The open body of a disposable, gamma-sterilised cell culture flask, 2,000,000 a year, must give cells 25 cm² of clear flat floor within 2 mm of the microscope stage, keep 10 ml out of its neck when level, and stand on its rear end. Measured from bench and front end, a lid lies at 25.3 mm, its edge 0.2 mm inside an outline of 72 × 50.1 mm, straight for 47.5 mm from the rear, then closing to 25 mm; its tongue, 0.85 wide and 0.42 high with a 0.3 mm melting ridge, runs 1.25 mm inside that outline, and the flask below has a 0.9 mm rim opening 1.2 mm inside it. The cap's axis starts 15.6 mm up and rises 15°, with a right-hand two-start 21.5 × 2.5 thread at 8.7 to 17.7 mm, a stop at 19.2 mm and a soft 17.4 mm plug ending at 10.6 mm, closed with up to 1.5 N·m.

Clear floor, low price and cells that must attach point to medical polystyrene, injection moulded with the neck in one piece so that no seam crosses the thread or bore. Bare polystyrene repels water and most such cells hold to it poorly, so the floor must be plasma treated before the lid is welded on. The walls are 1.4 mm with 1° of draft, and the main core leaves through the open top.

A 1.2 mm floor on a 0.6 mm foot rib puts the cells at 1.8 mm. The rounding at that floor's edge is only 0.3 mm, which leaves 25.2 cm² flat; 0.6 mm would leave 24.7 cm², 0.3 cm² too little. The rib and the body's lower edge drop inside the rim below. A 42° ramp leads up to the bore, whose sill is at 6.5 mm; 10 ml stand at 5.6 mm.

The neck's root is only 18.7 mm across, so it passes in front of the lid. In the bore, a 7° seat squeezes the plug's end, while the mouth above it is wide enough to let the plug in freely.

A flange widens the wall's top for a groove 1.1 wide and 0.5 deep, which takes the tongue and holds the melt. Two rear ribs reach out level with the flange, so the body stands nearly upright.

The model, in FreeCAD:

```python
"""Base. The origin is on the bench at mid-length, with Z up; the front end is at Y = -36."""

import FreeCAD as App
import Part
from FreeCAD import Vector
from math import cos, radians, sin, tan

LENGTH, WIDTH, HEIGHT = 72, 50.1, 27.6
SIDE_LENGTH, FRONT_WIDTH = 47.5, 25
REAR_R, CORNER_R, FLOOR_R = 3, 1.2, 0.3
WALL, FLOOR = 1.4, 1.2
DRAFT, RIB_DRAFT, SHUT_DRAFT = 1, 0.5, 3
SEAM_Z, FLANGE_H, FLANGE_OUT = 25.3, 2.5, 1
FOOT_H, FOOT_W, FOOT_INSET = 0.6, 0.8, 1.6
RAMP_RUN, RAMP_ANGLE, RAMP_R = 7.2, 42, 0.8
RIB_PITCH, RIB_W, RIB_Z = 37, 1.2, 2
PAD_W = 23
WELD_INSET, GROOVE_W, GROOVE_DEPTH = 1.25, 1.1, 0.5
NECK_Z, CANT, NECK_LENGTH = 15.6, 15, 19.2
ROOT_FROM, ROOT_TO, ROOT_D, ROOT_R, NECK_D = -6, 3.5, 18.7, 0.7, 20
BORE_D, THROAT_D, LEAD_IN, LEAD_ANGLE = 17.8, 16.1, 0.6, 30
SEAT_DEPTH, SEAT_LENGTH, SEAT_ANGLE = 6.3, 2.7, 7  # the cone in the bore on which the cap seals
THREAD_D = 21.5
THREAD_LENGTH, LIP_LENGTH = 9, 1.5
FRONT_Y, REAR_Y = -LENGTH / 2, LENGTH / 2
RAMP_Y = FRONT_Y + RAMP_RUN
FLANGE_Z = SEAM_Z - FLANGE_H
UP = Vector(0, 0, 1)
RAMP = Vector(0, RAMP_Y, FOOT_H)
RAMP_NORMAL = Vector(0, sin(radians(RAMP_ANGLE)), cos(radians(RAMP_ANGLE)))
NECK = Vector(0, FRONT_Y, NECK_Z)
NECK_AXIS = Vector(0, -cos(radians(CANT)), sin(radians(CANT)))
NECK_UP = Vector(0, sin(radians(CANT)), cos(radians(CANT)))
PAD = Vector(0, FRONT_Y, FLANGE_Z)
PAD_UP = Vector(0, sin(radians(DRAFT)), cos(radians(DRAFT)))
THREAD_TO = NECK_LENGTH - LIP_LENGTH
THREAD_FROM = THREAD_TO - THREAD_LENGTH
SEAT_TO = NECK_LENGTH - SEAT_DEPTH


def lean(height, angle=DRAFT):
    return height * tan(radians(angle))


def split(shape, origin, normal):
    """The part of the shape on the side of the plane to which the normal points."""
    size = 4 * LENGTH
    side = Part.makeBox(size, size, size, Vector(-size / 2, -size / 2, 0))
    side.Placement = App.Placement(origin, App.Rotation(UP, normal))
    return shape.common(side)


def in_plane(edge, origin, normal):
    return all(abs((v.Point - origin).dot(normal)) < 1e-4 for v in edge.Vertexes)


def prism(inset, z0, z1, angle=DRAFT):
    """The body's six-sided outline at z0, narrowing by angle toward z1."""
    half = [(FRONT_WIDTH / 2, FRONT_Y), (WIDTH / 2, REAR_Y - SIDE_LENGTH), (WIDTH / 2, REAR_Y)]
    corners = [Vector(x, y, 0) for x, y in half + [(-x, y) for x, y in reversed(half)]]
    count = len(corners)
    # Outward normal of the side that ends at each corner
    normals = [(corners[i] - corners[i - 1]).cross(UP).normalize() for i in range(count)]
    wires = []
    for z, narrowing in ((z0, 0), (z1, lean(abs(z1 - z0), angle))):
        arcs = []
        for i, corner in enumerate(corners):
            before, after = normals[i], normals[(i + 1) % count]
            middle = (before + after).normalize()
            radius = max(REAR_R - inset, CORNER_R) if corner.y == REAR_Y else CORNER_R
            center = corner - middle * ((inset + radius) / middle.dot(before)) + Vector(0, 0, z)
            arcs.append([center + n * (radius - narrowing) for n in (before, middle, after)])
        edges = []
        for i, arc in enumerate(arcs):
            edges.append(Part.Arc(*arc).toShape())
            edges.append(Part.makeLine(arc[2], arcs[(i + 1) % count][0]))
        wires.append(Part.Wire(edges))
    return Part.makeLoft(wires, True, True)


def ridge(inset, width, z0, z1, angle=DRAFT):
    """A drafted rib that runs round the outline, with its root at z0."""
    return prism(inset, z0, z1, angle).cut(prism(inset + width, z0, z1, -angle))


def tub(wall=0, floor=0, top=SEAM_Z):
    """The box with its ramp, a wall's and a floor's thickness inside the outer faces."""
    box = prism(FLANGE_OUT + wall - lean(top - SEAM_Z), top, FOOT_H + floor)
    return split(box, RAMP + RAMP_NORMAL * wall, RAMP_NORMAL)


def chamber():
    """The room inside, rounded where floor and ramp meet the walls."""
    room = tub(WALL, FLOOR)
    edges = [e for e in room.Edges
             if in_plane(e, Vector(0, 0, FOOT_H + FLOOR), UP)
             or in_plane(e, RAMP + RAMP_NORMAL * WALL, RAMP_NORMAL)]
    return room.makeFillet(FLOOR_R, edges)


def turned(points):
    """A solid of revolution on the neck's axis, from points (radius, along)."""
    profile = [NECK + NECK_UP * radius + NECK_AXIS * along for radius, along in points]
    return Part.Face(Part.makePolygon(profile + profile[:1])).revolve(NECK, NECK_AXIS, 360)


def seat_radius(along):
    return BORE_D / 2 - lean(SEAT_DEPTH - LEAD_IN, RIB_DRAFT) - lean(SEAT_TO - along, SEAT_ANGLE)


def bore():
    """The way through the neck, from the top of the ramp: throat, conical seat, mouth and lead-in."""
    seat = [(seat_radius(along), along) for along in (SEAT_TO - SEAT_LENGTH, SEAT_TO)]
    return turned([(0, ROOT_FROM), (THROAT_D / 2, ROOT_FROM),
                   (THROAT_D / 2 + lean(ROOT_TO - ROOT_FROM, RIB_DRAFT), ROOT_TO), *seat,
                   (BORE_D / 2, NECK_LENGTH - LEAD_IN),
                   (BORE_D / 2 + lean(LEAD_IN, LEAD_ANGLE), NECK_LENGTH), (0, NECK_LENGTH)])


def neck():
    """The outside of the canted neck: bare length, thread and lip."""
    return turned([(0, ROOT_FROM), (ROOT_D / 2, ROOT_FROM), (ROOT_D / 2, ROOT_TO), (NECK_D / 2, THREAD_FROM - LEAD_IN),
                   (THREAD_D / 2, THREAD_FROM), (THREAD_D / 2, THREAD_TO), (NECK_D / 2, THREAD_TO + LEAD_IN),
                   (NECK_D / 2, NECK_LENGTH), (0, NECK_LENGTH)])


def pad(depth):
    """The patch of the front wall between the flange and the neck's middle, depth out from the flange's face."""
    top = Vector(PAD_W / 2, 0, 0)
    bottom = Vector(PAD_W / 2 - lean(FLANGE_Z, SHUT_DRAFT), 0, 0)
    low = PAD - PAD_UP * FLANGE_Z
    outline = Part.makePolygon([PAD - top, low - bottom, low + bottom, PAD + top, PAD - top])
    patch = Part.Face(outline).extrude(Vector(0, -depth, 0))
    return split(patch, NECK, NECK_UP)


def upright_rib(x):
    """A rib on the rear wall, from the flange down, narrowing toward its foot."""
    wires = []
    for z, narrowing in ((FLANGE_Z, 0), (RIB_Z, lean(FLANGE_Z - RIB_Z, RIB_DRAFT))):
        x0, x1 = x - RIB_W / 2 + narrowing, x + RIB_W / 2 - narrowing
        y0, y1 = REAR_Y - FLANGE_OUT - WALL + narrowing, REAR_Y - narrowing
        wires.append(Part.makePolygon([Vector(x0, y0, z), Vector(x1, y0, z), Vector(x1, y1, z),
                                       Vector(x0, y1, z), Vector(x0, y0, z)]))
    return Part.makeLoft(wires, True, True)


base = tub(top=HEIGHT)
base = base.makeFillet(RAMP_R, [e for e in base.Edges
                                if in_plane(e, RAMP, RAMP_NORMAL) and e.CenterOfMass.z > FOOT_H + 0.01])
# Weld flange, carried down to the neck as a pad
base = base.fuse(prism(0, FLANGE_Z, HEIGHT))
base = base.fuse(pad(-FLANGE_OUT - WALL)).removeSplitter()
# The neck's root is blended into pad and wall; all but the neck then ends at the seam
base = base.fuse(turned([(0, ROOT_FROM), (ROOT_D / 2, ROOT_FROM), (ROOT_D / 2, ROOT_TO), (0, ROOT_TO)]))
root_edges = [e for f in base.Faces
              if isinstance(f.Surface, Part.Cylinder) and abs(f.Surface.Radius - ROOT_D / 2) < 1e-4
              for e in f.Edges if not isinstance(e.Curve, (Part.Line, Part.Circle))]
base = base.makeFillet(ROOT_R, root_edges)
base = split(base, Vector(0, 0, SEAM_Z), -UP)
base = base.fuse(neck())
# Two ribs on which the flask stands upright
for x in (-RIB_PITCH / 2, RIB_PITCH / 2):
    base = base.fuse(upright_rib(x))
# Foot rib, open toward the ramp; it drops inside the rim of the flask below
foot = ridge(FOOT_INSET, FOOT_W, FOOT_H + FLOOR / 2, 0)
base = base.fuse(split(foot, Vector(0, RAMP_Y, 0), Vector(0, 1, 0)))
base = base.cut(chamber()).cut(bore())
# Groove that takes the top plate's tongue and shuts in the melt
base = base.cut(ridge(WELD_INSET - GROOVE_W / 2, GROOVE_W, SEAM_Z, SEAM_Z - GROOVE_DEPTH))

result = base
Part.show(result)
```
